Each pipette has eight of these, so 160,000 a year. The part carries a disposable tip at its lower end and is the cylinder for a piston above. It must be airtight and survive 121 °C steam.

Heights are from the tip's rim. The tip's bore is 5.2 mm there and narrows by 0.07 mm per mm downward. It should seat 7 mm deep with 0.04 mm of press. A stripper with 6 mm holes lies from 0.8 to 3.2. Guide holes of 7.3 and 7.6 mm lie at 8.6 to 10.1 and 21.25 to 22.75, and the part hangs on the upper one, with 1 mm of lift. The 5.06 mm piston's end moves between 24.6 and 6.6. Its seal is a 4.8 x 0.8 O-ring near 27, pressed down by a ring and a 7 to 8 N spring. Neighbours are at 9 mm pitch, in a housing 11.7 mm deep inside where the part hangs. From 25.35 to 26.85 its rails leave a gap of 8.9 mm and stop the lift.

PVDF takes steam and moulds smoothly. Everything is round about one axis except the flange, so the mould opens along that axis and no parting line crosses the sealing taper.

The nose starts at 4.75 mm and widens by 0.07 mm per mm for 10 mm, matching the tip. At the stripper it is at most 5.6 mm, clear of the 6 mm hole. The air passage is 2.2 mm at the end.

Above the nose the barrel is 7 mm outside and 5.2 mm inside, giving 0.9 mm walls. Both widen slightly upward. With the part at rest, the bore narrows only below the piston's lowest point.

The flange is 8.7 × 10.2 mm, so neighbours stay 0.3 mm apart. At the top, an open gland 6.9 mm across has a 20° conical floor. The spring presses the O-ring on it, and the slope wedges the ring inward onto the piston.

The part in CadQuery (millimetres):

```python
"""Tip cone. Z = 0 is the nose's lower end, 7 mm below the rim of a seated tip."""

from math import radians, tan
import cadquery as cq

DRAFT = 0.6
tip_bore = 5.2
tip_taper = 0.07
tip_press = 0.04
cone_depth, cone_taper_len, cone_len = 7, 10, 34.6
barrel_d, barrel_bore, barrel_mouth, barrel_at = 7, 5.2, 5.6, 12
cup_d, flange_at, flange_t, flange_depth = 8.6, 29.8, 1.5, 10.2
gland_d = 6.9
gland_h = 1.1
seat_angle = 20


def lean(height):
    """What the draft adds to a diameter over this height."""
    return 2 * height * tan(radians(DRAFT))


def revolved(*corners):
    """Revolves an outline of (diameter, height) corners about Z."""
    outline = cq.Workplane("XZ").polyline([(d / 2, z) for d, z in corners]).close()
    return outline.revolve(360, (0, 0), (0, 1))


end_d = tip_bore + tip_press - tip_taper * cone_depth
gland_at, rise = cone_len - gland_h, (gland_d - barrel_mouth) / 2 * tan(radians(seat_angle))
cone = revolved(
    (2.2, 0), (end_d, 0), (end_d + tip_taper * cone_taper_len, cone_taper_len), (barrel_d, barrel_at),
    (barrel_d + lean(flange_at - barrel_at), flange_at), (cup_d, flange_at), (cup_d - lean(cone_len - flange_at), cone_len),
    (gland_d, cone_len), (gland_d, gland_at + rise / 2), (barrel_mouth, gland_at - rise / 2), (barrel_bore, barrel_at + 0.7), (2.6, cone_taper_len + 0.3),
)
flange = (
    cq.Workplane("XY", origin=(0, 0, flange_at))
    .rect(cup_d + 0.1, flange_depth)
    .extrude(flange_t)
    .edges("|Z")
    .fillet(2)
    .faces(">Z")
    .workplane(origin=(0, 0, 0))
    .hole(gland_d)
)

result = cone.union(flange)
```
